The moving half of a wire clamp for 0.5 to 25 mm² copper; eight per meter, 240,000 a year. Datum: underside of a fixed copper bar, 7 wide and 2.5 thick, which runs through the part.

- The wire lies under the bar, and the part must pull it up against the bar.
- An M6 screw stands on the bar. Its thread runs from 5.5 to 14.5 mm above the datum, with a 4 mm plain tip below. It is tightened to 3 N m, about 2,500 N.
- The part slides in a well 11.9 mm wide and 9.4 long (along the wire), whose floor is 9.65 below the datum. The space above ends 15.7 over the datum.
- Fully open, its wire floor is level with the entry's sill, 8.15 below the datum.
- Wire pull 135 N.

Screw, bar and wire are closed into one ring of steel, so no clamping force leaves the part. Strip of DC01, 1.5 × 9 mm, is folded into a box 8.5 mm wide and 11.4 high inside. Its ends lap on top, and the screw passes through both, so they cannot slide apart and need no weld.

The lap gives 3.0 mm of thread, with 2,500 / (π × 6 × 3.0 × 0.75) = 59 MPa of shear.

The floor is the hard place. A round wire loads its middle, and the legs, being the same strip, give at the corners. The moment is then about 2,500 × 10 / 5.3 = 4,700 N mm, which over a section modulus of 3.4 mm³ is about 1,400 MPa. Soft strip would bend, so the folded and tapped cage is case-hardened and tempered, then zinc-plated mechanically, by tumbling with glass beads and zinc powder. The case must be 0.4 mm deep on each face: its own section modulus is then 3.0 mm³, and even with no help from the core it carries the load at about 1,600 MPa, which a case of 58 HRC bears. It must not be electroplated: that charges the steel with hydrogen, and a case this hard, under a load that never lets go, could then crack even if baked.

The floor slopes 3° to a shallow middle, which centres thin wires. Shut, it leaves 0.16 mm there, so a 0.8 mm wire is held. Bend radii of 0.8 mm, over half the thickness, keep the strip from cracking.

The model, in CadQuery:

```python
"""Cage. One strip folded into a box with a dished floor; the thread runs through both of its lapped ends.

Z = 0 is the top of the floor's middle, which lies 0.16 mm below the bar's underside when the clamp is shut.
"""

from math import cos, radians, sin
import cadquery as cq

CAGE_T, CAGE_R, CAGE_HALF, DISH_R, DISH_ANGLE = 1.5, 0.8, 4.25, 15, 3
CAGE_L, CAGE_H, LAP_END, LAP_GAP = 9, 11.4, 3.7, 0.05
CAGE_TOP = CAGE_H + 2 * CAGE_T + LAP_GAP
DISH_SIN, DISH_COS = sin(radians(DISH_ANGLE)), cos(radians(DISH_ANGLE))
DISH_RUN = (CAGE_HALF - DISH_R * DISH_SIN - CAGE_R * (1 - DISH_SIN)) / DISH_COS
CAGE_LEG = CAGE_H - DISH_R * (1 - DISH_COS) - DISH_RUN * DISH_SIN - CAGE_R * (1 + DISH_COS)
CAGE_RUNS = [LAP_END + CAGE_HALF - CAGE_R, CAGE_LEG, DISH_RUN, DISH_RUN, CAGE_LEG + CAGE_T + LAP_GAP, 2 * CAGE_HALF]
CAGE_BENDS = [(CAGE_R, 90), (CAGE_R, 90 - DISH_ANGLE), (DISH_R, 2 * DISH_ANGLE), (CAGE_R, 90 - DISH_ANGLE), (CAGE_R, 90)]
THREAD = 6

start = (LAP_END, CAGE_H + CAGE_T / 2)
heading = 180
line = cq.Workplane("XZ").moveTo(*start).polarLine(CAGE_RUNS[0], heading)
for (radius, angle), run in zip(CAGE_BENDS, CAGE_RUNS[1:]):
    chord = 2 * (radius + CAGE_T / 2) * sin(radians(angle / 2))
    chord_angle = radians(heading + angle / 2)
    heading += angle
    line = line.tangentArcPoint((chord * cos(chord_angle), chord * sin(chord_angle))).polarLine(run, heading)

cage = (
    cq.Workplane("YZ", origin=(start[0], 0, start[1]))
    .rect(CAGE_L, CAGE_T)
    .sweep(line.wire())
)
thread = cq.Workplane("XY", origin=(0, 0, CAGE_H - 1)).circle(THREAD / 2).extrude(CAGE_TOP)

result = cage.cut(thread)
```
